The rod carries the piston's force out of an air cylinder to a machine's rod eye: up to 1,963 N pushing and 1,650 N pulling, for 5 million double strokes. Side loads are taken elsewhere.

Measure from the outer tip. The rod eye and its thin lock nut need an M16 x 1.5 thread, at least 28 mm long. With the rod fully in, the first seal lip is 70 mm from the tip. The rod slides in a 20 mm plain bush and a seal whose free lips measure 19.2 mm; on assembly the tip is pushed out through both.

The piston seats against the rod at 219 mm. Its mouth is a 20 H8 bore, 6 mm deep, followed by an M14 x 1.5 thread with 25 mm of depth. The joint is tightened to 40 Nm. A spanner must be able to hold the rod while the lock nut is tightened. Splashed with cleaning water; 1,200 a year.

Sliding in a seal for millions of strokes asks for a hard, smooth face, so the rod is C45, ground and hard chromed. It is ground to 19.94 mm, which leaves room for the chrome in the 20 mm bush.

The M16 end is 35 mm long, including a 3 mm relief. Behind it comes a 19 mm neck with two flats for a 16 mm spanner. The neck is thinner than the free seal lips, so the edges of the flats don't cut them. A 17° ramp then spreads the lips. The ramp ends 46.5 mm from the tip and never reaches the seal in use.

At the other end the full diameter enters the piston's bore as a pilot, and a shoulder at 219 mm takes the push. The M14 tail is 22 mm long, short of the thread's end. At 40 Nm it is pulled with about 14 kN, or 133 MPa in its 11.7 mm relief.

CAD program (FreeCAD, mm):

```python
"""Rod."""

import FreeCAD as App
import Part
from FreeCAD import Vector

STROKE = 100
EDGE = 0.5  # edge break
HEAD_L = 64
TUBE_L = 136
ROD, ROD_PLAY, ROD_OUT = 20, 0.06, 69  # the play leaves room for the chrome
END_D = 16
END_L = 35
END_RELIEF_D = 13.7
RELIEF_L = 3
NECK_D, NECK_L, STEP_L, FLATS, FLATS_L = 19, 10, 1.5, 16, 8  # the neck clears the seal's lips, and a 17 degree ramp spreads them
TAIL_D, TAIL_L, TAIL_RELIEF_D, PILOT_L = 14, 22, 11.7, 6  # M14 x 1.5 into the piston, 40 Nm and thread lock
PISTON_L = 26
SPIGOT_L = 25
BUMPER = (TUBE_L - PISTON_L - STROKE) / 2  # how far it reaches into the tube
ROD_L = ROD_OUT + HEAD_L + BUMPER + STROKE - SPIGOT_L + PILOT_L + TAIL_L


def face_xz(points, y=0):
    wire = Part.makePolygon([Vector(x, y, z) for x, z in points + points[:1]])
    return Part.Face(wire)


r, neck, shoulder = (ROD - ROD_PLAY) / 2, END_L + NECK_L, ROD_L - TAIL_L
rod = face_xz([
    (0, 0),
    (END_D / 2 - 2 * EDGE, 0),
    (END_D / 2, 2 * EDGE),
    (END_D / 2, END_L - RELIEF_L),
    (END_RELIEF_D / 2, END_L - RELIEF_L),
    (END_RELIEF_D / 2, END_L),
    (NECK_D / 2, END_L),
    (NECK_D / 2, neck),
    (r, neck + STEP_L),
    (r, shoulder - EDGE),
    (r - EDGE, shoulder),
    (TAIL_RELIEF_D / 2, shoulder),
    (TAIL_RELIEF_D / 2, shoulder + RELIEF_L),
    (TAIL_D / 2, shoulder + RELIEF_L),
    (TAIL_D / 2, ROD_L - 2 * EDGE),
    (TAIL_D / 2 - 2 * EDGE, ROD_L),
    (0, ROD_L),
]).revolve(Vector(0, 0, 0), Vector(0, 0, 1), 360)

# spanner flats, which run out at 45 degrees
flat = face_xz([
    (FLATS / 2, END_L),
    (ROD / 2, END_L),
    (ROD / 2, END_L + FLATS_L + (ROD - FLATS) / 2),
    (FLATS / 2, END_L + FLATS_L),
], -ROD / 2).extrude(Vector(0, ROD, 0))

result = rod.cut(flat).cut(flat.mirror(Vector(0, 0, 0), Vector(1, 0, 0)))
Part.show(result)
```
